The lever of our game controller comes up through a hole in the panel, and crumbs and dust mustn't fall in. The hole is 25.6 mm across at the surface. Through it passes a tapered plastic tube, 11.6 mm across at surface level and thinner above. It swings about a point 13 mm below the surface, by 8 degrees to the sides and 11 degrees into the corners.

The lever's 35 mm ball sits above, its underside 21 mm over the panel, and is fitted last. The nearest button's edge is 48 mm from the lever's axis.

Your part should keep the hole covered in every position without adding noticeable force. It needn't keep out liquid. We build 50,000 controllers a year, with one in each.

A loose disc that the tube pushes about does this with almost no force. It lies on the panel by its own weight, and the ball keeps it from getting lost.

In a corner the tube shifts about 2.5 mm at the surface, and the bore's play adds 0.4 mm. At 38 mm across, the disc still overlaps the hole's edge by about 3 mm on the worst side.

The bore must pass a leaning tube: 11.6 / cos 11° plus 0.2 mm for the disc's thickness makes 12.0 mm. I give it 12.3 mm, so it doesn't bind.

ABS, 1 mm thick, is light and cheap to mould. The tool parts at the underside with the gate on the rim, and the upper edge has a 0.3 mm chamfer.

The model, in OpenSCAD:

```openscad
// Dust washer.

$fn = 96;

WASHER_D = 38;
WASHER_T = 1;
CHAMFER = 0.3;
HOLE_D = 12.3;

eps = 0.01;

module washer() {
    difference() {
        union() {
            cylinder(d = WASHER_D, h = WASHER_T - CHAMFER);
            translate([0, 0, WASHER_T - CHAMFER])
                cylinder(r1 = WASHER_D / 2, r2 = WASHER_D / 2 - CHAMFER, h = CHAMFER);
        }
        translate([0, 0, -eps])
            cylinder(d = HOLE_D, h = WASHER_T + 2 * eps);
    }
}

washer();
```
